Requirements for a holder that keeps flat rows of leads from creeping on a robot arm's links:
- Two places per arm: one row of seven leads, 28.6 mm wide, and one of five, 20.5 mm wide. Each lead is a soft lay of cores, 3.5 to 4 mm thick.
- The leads lie between two foam pads, 28 × 10 × 1.5 mm, one on the link and one above. The space between the pads must close to 2.5 mm.
- Each link offers a flat milled face with two M3 threads, 6.5 mm deep, 25 mm to each side of the row's middle.
- A cover lies 15 mm above that face.
- The leads beyond it twist up to 120° each way, and may pull with 20 N.
- No sharp edge near the leads.

The room is closed and dry, at up to 45 °C outside. One piece should serve both places: 600 a year.

Two pads of 1.5 mm and a gap of 2.5 mm add up to 5.5 mm, so the clamp is a saddle with exactly that height under its bridge. When its ears sit on the link the squeeze is set, whatever the fitter's hand does.

It is laser cut from 1 mm stainless 304 and gets four 45° bends on the brake. The sheet needs no plating after cutting. The bridge is 30 mm wide inside, enough for the row of seven and for the 28 mm pad, and the five leads fit with room to spare. Its width along the leads is 10 mm, like the pads, so foam lies under nearly the whole bridge.

The flanks slope out to flat ears with 3.4 mm holes at ±25 mm. The ears end 4.5 mm beyond the holes, which makes the piece 59 mm long. At 6.5 mm high it stays well below the cover.

The bridge's edges end flush with the foam, only 0.75 mm above a 4 mm lead that twists there. Left square from the laser, they would miss the need for no sharp edge. So the blanks are tumbled before they are bent, until all cut edges are rounded to at least 0.2 mm on both faces. The model shows the rounding on the two long sides, which the leads pass.

The model, in CadQuery:

```python
"""Cable clamp."""

import math
import cadquery as cq

CLEAR = {2.5: 2.9, 3: 3.4, 4: 4.5, 5: 5.5}  # ISO 273
FLAT_CLAMP = (30, 5.5, 10, 1, 25, 3, 45)
CLAMP_EAR = 4.5
EDGE_ROUND = 0.2  # at least, on all cut edges: the blank is tumbled before it is bent
clamp = FLAT_CLAMP

span, high, wide, sheet, screws, m, angle = clamp
x, end, mitre, run = span / 2, screws + CLAMP_EAR, sheet * math.tan(math.radians(angle / 2)), high / math.tan(math.radians(angle))
under = [(-end, 0), (-x - run, 0), (-x, high), (x, high), (x + run, 0), (end, 0)]
over = [(u + math.copysign(mitre, u) * (abs(u) < end), v + sheet) for u, v in under]


def at(points):
    return lambda e: any(math.dist((e.Center().x, e.Center().z), q) < 0.01 for q in points)


result = (
    cq.Workplane("XZ")
    .polyline([*under, *over[::-1]])
    .close()
    .extrude(wide / 2, both=True)
    .edges("|Y")
    .filter(at([under[2], under[3], over[1], over[4]]))
    .fillet(sheet)
    .edges("|Y")
    .filter(at([under[1], under[4], over[2], over[3]]))
    .fillet(2 * sheet)
    .copyWorkplane(cq.Workplane("XY", origin=(0, 0, sheet)))
    .pushPoints([(screws, 0), (-screws, 0)])
    .hole(CLEAR[m])
    .faces("<Y or >Y")
    .edges()
    .fillet(EDGE_ROUND)  # drawn on the long sides, which the leads pass
)
```
